Each station of a vacuum filter needs a post that carries its funnel above the valve and leads the filtrate down.

Heights from the post's foot:
- Below: the valve's R1/4 taper stud, pointing up, engages 8.5 mm.
- Above: a No. 8 silicone stopper, 41 mm across at the top and 33 mm at the foot over 25 mm. Its top is at 75 mm and 10 mm of it stands out for the fingers.
- The funnel's stem passes through the stopper. Its tip, 7 mm across, ends at 35 mm.

The stopper must seal at 91 kPa of vacuum and stay in when the user lifts the cup off the funnel with 17 N. It is pulled by hand for cleaning.

A lever swings 18 mm in front of the axis, up to 23 mm high. Neighbouring posts are 120 mm away. Water, ethanol and the autoclave at 121 °C; 3,000 a year.

Everything here is round about one axis, so the riser is turned from 6061 bar and anodised. It is 65 mm tall, so that the stopper stands 10 mm out.

The socket's mouth is 36.6 mm, where the stopper measures 37.8 mm: a squeeze of 1.2 mm. The socket tapers 1 in 5 and the stopper about 1 in 3, so they touch over the upper 10 mm. The slower taper pushes the rubber out less. I estimate 28 N to pull it, against the cup's 17 N; this is to be tested, above all wet.

The socket is 43 mm outside, with a 3.2 mm wall at the mouth. Below it the bore narrows to a 14.5 mm throat round the stem's tip, and a conical floor drains into the Rp1/4 port. The foot is 26 mm across, clear of the lever, with over 6 mm of metal round the thread.

The part in OpenSCAD (millimetres):

```openscad
// Riser.

$fn = 96;

EDGE = 0.5;
PIPE_D = 13.16;
PIPE_DRILL = 11.8;
PORT_LEAD = 0.5;
TAP_L = 12;
RISER_H = 65;
RISER_D = 26;
SOCKET_D = 43;
SOCKET_H = 20;
FLARE_H = 10;
RISER_EDGE = 1;
FLARE_R = 3;
SOCKET_L = 19;
THROAT_D = 14.5;
THROAT_FROM = 29;
THROAT_L = 42;
STOPPER_TOP = 41;
STOPPER_FOOT = 33;
STOPPER_H = 25;
STOPPER_OUT = 10;
STOPPER_TAPER = (STOPPER_TOP - STOPPER_FOOT) / STOPPER_H;
SOCKET_TAPER = 0.2;  // a slower taper than the stopper's, so that it holds harder than the user pulls to lift the cup off
STOPPER_SQUEEZE = 1.2;
MOUTH_D = STOPPER_TOP - STOPPER_TAPER * STOPPER_OUT - STOPPER_SQUEEZE;

// Length of a 118 degree drill point.
function point(d) = d / 2 / tan(59);

function unit(v) = v / norm(v);

// Arc of radius r that rounds the corner b between a and c.
function fillet(a, b, c, r, steps = 12) =
    let (
        u = unit(a - b),
        v = unit(c - b),
        half = acos(u * v) / 2,
        centre = b + unit(u + v) * r / sin(half),
        start = b + u * r / tan(half) - centre,
        from = atan2(start[1], start[0]),
        sweep = (cross(u, v) < 0 ? 1 : -1) * (180 - 2 * half)
    )
    [for (i = [0 : steps])
        let (t = from + sweep * i / steps)
        centre + r * [cos(t), sin(t)]];

// Outline of the Rp1/4 port in the foot, from the end of the thread to the mouth.
function port() =
    let (r = PIPE_D / 2, core = PIPE_DRILL / 2)
    [[core, TAP_L], [r, TAP_L], [r, PORT_LEAD], [r + PORT_LEAD, 0]];

// Outline from the foot to the rim.
function riser_outside() =
    let (
        r = RISER_D / 2,
        socket = SOCKET_D / 2,
        flare = RISER_H - SOCKET_H,
        foot = [r, EDGE],
        neck = [r, flare - FLARE_H],
        shoulder = [socket, flare],
        rim = [socket, RISER_H - RISER_EDGE]
    )
    concat(
        [[r - EDGE, 0], foot],
        fillet(foot, neck, shoulder, FLARE_R),
        fillet(neck, shoulder, rim, FLARE_R),
        [rim, [socket - RISER_EDGE, RISER_H]]
    );

// Outline from the socket's mouth to the throat.
function riser_socket() = [
    [MOUTH_D / 2, RISER_H],
    [(MOUTH_D - SOCKET_TAPER * SOCKET_L) / 2, RISER_H - SOCKET_L],
    [THROAT_D / 2, RISER_H - THROAT_FROM]
];

module riser() {
    core = PIPE_DRILL / 2;
    floor_z = RISER_H - THROAT_L;
    rotate_extrude()
        polygon(concat(
            riser_outside(),
            riser_socket(),
            [[THROAT_D / 2, floor_z], [core, floor_z - point(THROAT_D - PIPE_DRILL)]],
            port()
        ));
}

riser();
```
